An upright oil compensator has to stand on a seabed station's deck frame and be removable from above. We need the piece of the frame that it is screwed to. Take the compensator's axis as the datum. Its foot is 350 × 320 mm, with four M10x25 screws at x ±150, y ±100 passing through 12 mm of foot. Below lie two titanium grade 2 tubes, level with each other, covering y −195 to −115 and y 165 to 245. Another rail begins at y 205.

Full, the compensator weighs about 105 kg, with its centre of mass some 600 mm up, and the ship can throw it sideways at half a g. It lives in sea water. Two are needed a year.

The seat has to bridge a 280 mm gap between the tubes and give the screws a thread. At half a g the compensator tips with 515 N × 0.6 m = 310 N·m. Over the 200 mm screw pitch, shared by two screws, that is about 0.8 kN each.

I cut it from 12 mm titanium grade 2, which can be welded straight to the frame. The thickness gives M10 a thread 1.2 diameters long, and the 25 mm screws fill it after passing the foot. All four threads fall between the tubes, so the screw tips come out in free space.

The plate is 360 × 390 mm. It covers the front tube fully and 30 mm of the rear one, and stops 10 mm short of the next rail. A 170 mm opening in the middle takes out 1.2 kg. The profile is laser-cut and the holes are then tapped, so there is nothing to machine on the faces.

The part in FreeCAD (millimetres):

```python
"""Compensator seat."""

import FreeCAD as App
import Part
from FreeCAD import Vector

SIDES = (-1, 1)
LUG = 12
SEAT = (360, 390)
SEAT_SCREWS = (300, 200)


def corners(width, depth, x=0, y=0):
    return [(x + a * width / 2, y + b * depth / 2) for a in SIDES for b in SIDES]


def plate(outline, thickness, *bores, r=0):
    """A flat piece on z = 0, from a (width, depth); bores = (d, points)."""
    width, depth = outline
    part = Part.makeBox(width, depth, thickness, Vector(-width / 2, -depth / 2, 0))
    if r:
        part = part.makeFillet(r, [e for e in part.Edges if e.BoundBox.ZLength > thickness / 2])
    holes = [Part.makeCylinder(d / 2, thickness + 2, Vector(x, y, -1)) for d, points in bores for x, y in points]
    return part.cut(holes)


result = plate(SEAT, LUG, (10, corners(*SEAT_SCREWS)), (170, [(0, 0)]), r=10)
Part.show(result)
```
